Background: in a powered prosthetic arm, this part links the driven elbow hub on the outer side to the wrist.

Requirements, from the elbow axis in the arm's middle plane (x along the forearm, y outward, z forward):
- Hub face at y = 46.5, with a 4 mm centre spigot 2 mm high. On a 12 mm circle it has four M2.5 threads and, between them, four 2.5 mm dowels that carry the torque.
- Wrist collar: flat at y = 21, M2.5 threads at x = 231 and 238.
- A board carrier between the arm's sides takes 2.9 mm tapping screws at x = 176 and 192.
- The forearm shell is held by an M2.5 screw at x = 24. An M3 stop screw sits at x = 22.7, z = 9.2. Both have their threads in this part.
- A fixed hinge bar reaches y = 46; the shell's inside lies at y = 50 near the elbow.
- Torque: up to 17 N m, where the brake slips. No noticeable play.
- 40 a year.

Between hub and wrist the part must step in by 25.5 mm, in a gap only a few millimetres deep at the elbow. A flat bar with two bends does this; I cut it by laser from 2.5 mm 7075 sheet and crank it by 12° between x = 38 and 158, with 10 mm inside radii.

The moment is greatest at the elbow, so the bar is 26 mm wide there and tapers to 16 mm. At 17 N m each dowel carries 17 / (4 × 0.006) = 710 N, which presses 113 MPa on its 2.5 by 2.5 mm of bar. That is well within 7075.

Play at a 6 mm radius grows greatly at the hand. The dowel holes are therefore reamed through the hub's own holes, then opened to 2.53 mm to slip on. Left dry, that 0.03 mm would still be 0.03 × 353 / 6 = 1.8 mm at the knuckles, 353 mm from the elbow, which the wearer would notice. I therefore have the dowels glued into the bar with retaining compound, which fills the gap and leaves no play. It goes into the bar's holes just before the bar is slipped on; the screws are tightened while it is wet, and the elbow carries no load until it has cured. A medium-strength grade lets the bar be drawn off again for service. Countersunk screws at hub and collar keep the outside flat.

CAD program (build123d, mm):

```python
"""Side bar. Runs from a hinge hub to the wrist collar"""

import math
from build123d import *

ELBOW_TRAVEL = 130
DRIVE_END = 44
HUB_PIN = (2.5, 16)
HUB_PCD = 12
HUB_SPIGOT = (4, 2)
BAR_THICK = 2
BAR_PINS = (-27, -58)
STOP_R, STOP_ANGLE = 24.5, 22  # of the stop screws, which meet the hinge bars
SIDE_GAP, SIDE_THICK, SIDE_WIDTH, SIDE_DISC_D = 0.5, 2.5, 16, 26
SIDE_BENDS, SIDE_RADIUS, SIDE_END, EAR_SCREW_X = (38, 158), 10, 243, 24
LOCK_PIN, LOCK_PLAY, LOCK_STEP, SECTOR_R, SECTOR_ARC = (4, 14), 0.1, 15, 31.5, (15, 192)
SIDE_Y = DRIVE_END + BAR_THICK + SIDE_GAP
COLLAR_FLAT = 21
COLLAR_SCREWS_X = (231, 238)
TRAY_SCREWS_X = (176, 192)
REAM_PLAY = 0.03  # round the hub's dowels; retaining compound fills it
CLEARANCE = {1.6: 2, 2: 2.4, 2.5: 2.9, 3: 3.4, 4: 4.5}
ALONG_Y = Rot(X=-90)
CUT, KEEP = Mode.SUBTRACT, Mode.INTERSECT


def polar(radius, angle):
    return radius * math.cos(math.radians(angle)), radius * math.sin(math.radians(angle))


def bolt_circle(pcd, count, start=0):
    return [polar(pcd / 2, start + k * 360 / count) for k in range(count)]


def rod(d, z0, z1):
    return Solid.make_cylinder(d / 2, abs(z1 - z0), Plane((0, 0, min(z0, z1))))


def turned(outside, inside=()):
    """The half section of a turned piece."""
    inside = inside or [(0, outside[0][1]), (0, outside[-1][1])]
    return Face(Wire.make_polygon([(d / 2, 0, z) for d, z in [*outside, *inside[::-1]]]))


def countersunk(size, depth):
    """A clearance hole under z = 0 for an ISO 10642 screw."""
    head, hole = 2.24 * size, CLEARANCE[size]
    return Solid.revolve(turned([(hole, -depth), (hole, (hole - head) / 2), (head, 0), (head, 3)]), 360, Axis.Z)


def strip(path, radii, thick):
    """The edge view of a bent strip: path is the corners of its middle line, radii the inside radius at each."""
    corners, sides = [Vector(p) for p in path], []
    ways = [(b - a).normalized() for a, b in zip(corners, corners[1:])]
    for offset in (thick / 2, -thick / 2):
        left = [Vector(-w.Y, w.X) * offset for w in ways]
        here, edges = corners[0] + left[0], []
        for k, radius in enumerate(radii):
            turn = math.asin(ways[k].cross(ways[k + 1]).Z)
            run = (radius + thick / 2) * math.tan(abs(turn) / 2)
            a, b = corners[k + 1] - ways[k] * run + left[k], corners[k + 1] + ways[k + 1] * run + left[k + 1]
            edges += [Edge.make_line(here, a), Edge.make_tangent_arc(a, ways[k], b)]
            here = b
        sides.append((corners[0] + left[0], corners[-1] + left[-1], [*edges, Edge.make_line(here, corners[-1] + left[-1])]))
    (a0, a1, upper), (b0, b1, lower) = sides
    return Face(Wire([*upper, *lower, Edge.make_line(a0, b0), Edge.make_line(a1, b1)]))


HUB_SCREWS, HUB_PINS = bolt_circle(HUB_PCD, 4), bolt_circle(HUB_PCD, 4, 45)
SIDE_PATH = [(-SECTOR_R - 1, SIDE_Y + SIDE_THICK / 2), (SIDE_BENDS[0], SIDE_Y + SIDE_THICK / 2), (SIDE_BENDS[1], COLLAR_FLAT + SIDE_THICK / 2), (SIDE_END + 10, COLLAR_FLAT + SIDE_THICK / 2)]
EAR_Y = SIDE_Y + 2 * SIDE_THICK
STOP_HOLES = [polar(STOP_R, side * STOP_ANGLE) for side in (-1, 1)]  # the first is this bar's, the second that of the matching bar on the arm's inner side
LOCK_HOLES = [polar(BAR_PINS[0], -bend) for bend in range(0, ELBOW_TRAVEL, LOCK_STEP)]
EAR_SEATS = [Pos(EAR_SCREW_X, side * EAR_Y, 0) * Rot(X=-90 * side) for side in (1, -1)]


def side_bar_outline(stretch=0, lock=False):
    """Wide where the moment is, and tapered between its bends; stretch is what its blank is longer by."""
    half = [(0, SIDE_DISC_D / 2), (SIDE_BENDS[0] + 6, SIDE_DISC_D / 2), (SIDE_BENDS[1] - 6 + stretch, SIDE_WIDTH / 2), (SIDE_END + stretch, SIDE_WIDTH / 2)]
    start, end = SECTOR_ARC
    heel = end + math.degrees(math.acos(SIDE_DISC_D / 2 / SECTOR_R))
    with BuildSketch() as sketch:
        with BuildLine():
            Polyline(*half, *[(x, -y) for x, y in half[::-1]])
            CenterArc((0, 0), SIDE_DISC_D / 2, 90, 180)
        make_face()
        if lock:
            with BuildLine():
                CenterArc((0, 0), SECTOR_R, start, end - start)
                Polyline(polar(SECTOR_R, end), polar(SIDE_DISC_D / 2, heel), polar(SECTOR_R, start))
            make_face()
            fillet([v for v in sketch.vertices() if abs(math.hypot(v.X, v.Y) - SECTOR_R) < 0.01], 3)
        fillet(sketch.vertices().group_by(Axis.X)[-1], 3)
        with Locations([(x + stretch, 0) for x in TRAY_SCREWS_X]):
            Circle(CLEARANCE[3] / 2, mode=CUT)
    return sketch.sketch


lock = False

holes = ((HUB_PIN[0] + REAM_PLAY, HUB_PINS), (3, [STOP_HOLES[lock]]), (LOCK_PIN[0] + LOCK_PLAY, LOCK_HOLES * lock))
with BuildPart() as part:
    extrude(strip(SIDE_PATH, [SIDE_RADIUS] * 2, SIDE_THICK), SECTOR_R + 1, both=True)
    extrude(ALONG_Y * side_bar_outline(lock=lock), EAR_Y, mode=KEEP)
    add([ALONG_Y * rod(HUB_SPIGOT[0], 0, EAR_Y), EAR_SEATS[0] * rod(2.5, 0, -10)], mode=CUT)
    add([ALONG_Y * Pos(p) * rod(d, 0, EAR_Y) for d, places in holes for p in places], mode=CUT)
    with Locations([ALONG_Y * Pos(x, y, SIDE_Y + SIDE_THICK) for x, y in HUB_SCREWS], [Pos(x, COLLAR_FLAT + SIDE_THICK, 0) * ALONG_Y for x in COLLAR_SCREWS_X]):
        add(countersunk(2.5, SIDE_THICK), mode=CUT)

result = part.part
```
